The core of a crusher's rotor carries six welded discs, bored 180.4 mm, and turns at 1,030 rpm with 430 N m on a plain 90 mm shaft. A bought clamping ring at each end grips the shaft and this piece; the ring is 130 mm in outside diameter and 44 mm long, its screw heads stand out 10 mm more, and it can pass 4,500 N m. Measured from mid-length, the casing walls are 388 mm away on each side, faced by 25 mm liners with 186 mm holes, and the space between is full of flying sand that must not reach the shaft; 60 are made a year.

This piece has to be a hub and a shield at once, so I make it a thick tube of S355, which welds well to the discs. It is 180 mm outside and 768 mm long. The ends run inside the liners' holes with 3 mm all round and stop 4 mm from the walls, so sand has to turn through narrow gaps to get out.

Each end has a 130 mm seat, 55 mm deep, which hides the clamping ring and its screw heads with 1 mm to spare. Around it 25 mm of wall is left to resist the ring's spreading force. Between the seats the bore is 125 mm, well clear of the shaft, so only two short lengths need a close fit.

The tube is turned first. The seats are ground after the discs are welded on, because welding pulls them out of true.

CAD program (FreeCAD, mm):

```python
"""Drum. Shields the shaft, and is clamped to it by a locking assembly sunk in each end.

Drawn along z from one end at z = 0; mid-length is at z = 384."""

import FreeCAD as App
import Part
from FreeCAD import Vector

PLATE = 12
HALF = 400
INNER = HALF - PLATE
DRUM_D, DRUM_BORE, DRUM_L = 180, 125, 2 * (INNER - 4)
RING_D = 130
RING_SEAT = 55


def tube(d, bore, length):
    piece = Part.makeCylinder(d / 2, length)
    if bore:
        piece = piece.cut(Part.makeCylinder(bore / 2, length))
    return piece


seat = Part.makeCylinder(RING_D / 2, RING_SEAT)
result = tube(DRUM_D, DRUM_BORE, DRUM_L).cut(
    [seat, seat.translated(Vector(0, 0, DRUM_L - RING_SEAT))]
)
Part.show(result)
```
